A quadcopter lands on the screw heads at its nose and tail. We need the piece under the nose that sets how high it stands. Take the craft's centre as datum, with the nose toward -y.

Two M3 button-head screws, heads 1.65 mm high, come up through this piece and the 2.5 mm floor plate at (±16, -70) into standoffs. The floor plate's nose is 40 mm wide there and ends at about y = -84.5. A cable tie crosses its underside at y = -54. Elsewhere under the craft, antenna ties hang 2.5 mm below the plate's underside and must not touch the ground.

The craft weighs about 2 kg loaded and lands on grass and gravel. 20,000 a year.

The heads alone stand 1.65 mm below the floor plate, less than the 2.5 mm at which the antenna ties hang. A 2 mm spacer puts the heads 3.65 mm down and leaves the ties 1.15 mm of air on a flat floor.

On grass and gravel that is not enough: a stone that stands more than 1.15 mm above the heads' level touches the ties. A thicker piece would not cure it: the nose heads are only 32 mm apart, so a 20 mm stone under one of them tips the craft onto an arm, and the taller it stands the sooner it goes.

The arms' designer is therefore asked for a foot under each of the four motors that reaches 25 mm below the ties. That clears 20 mm gravel by 5 mm, for feet that sink in or squash. The arms lie on the floor plate, so each foot reaches 25 + 2.5 + 2.5 = 30 mm below its arm. Those feet, not this piece, then set how high the craft stands, and this piece can stay 2 mm thick. The model still lacks them, so on grass and gravel the need is missed until they are fitted. Without them the craft lands on the heads, this piece sets the height, and only a flat floor keeps the ties clear.

The load is small and mostly compression, so phenolic laminate is enough. It is light and can be routed from sheet. Two loose washers would do the lifting, but one piece across both screws cannot turn, and it backs the floor plate's front edge.

The front follows the plate's own nose, so no step sticks out to catch. The rear edge is cut forward between the screws, to y = -74 at the middle, which saves weight. It stays well clear of the cable tie. The two holes are 3.2 mm.

CAD program (CadQuery, mm):

```python
"""Nose lip."""

import cadquery as cq

LIP_T = 2
M3_CLEAR = 3.2
NOSE_POST = (16, -70)
NOSE_HALF = [(6, -83, 3), (8.5, -84.8, 3), (15.5, -82.5, 8), (20, -74, 10), (20, -66, 4)]
NOSE_LIP_HALF = NOSE_HALF + [(11, -65, 2), (6, -74, 4)]


def whole(half):
    """A symmetric outline from its +x half."""
    return half + [(-x, y, r) for x, y, r in reversed(half)]


def pair(place):
    return [(-place[0], place[1]), place]


corners = whole(NOSE_LIP_HALF)

plate = cq.Workplane("XY").polyline([(x, y) for x, y, r in corners]).close().extrude(LIP_T)
for x, y, r in corners:
    plate = plate.edges(cq.selectors.NearestToPointSelector((x, y, LIP_T / 2))).fillet(r)

result = (
    plate.faces(">Z")
    .workplane(origin=(0, 0, 0))
    .pushPoints(pair(NOSE_POST))
    .hole(M3_CLEAR)
)
```
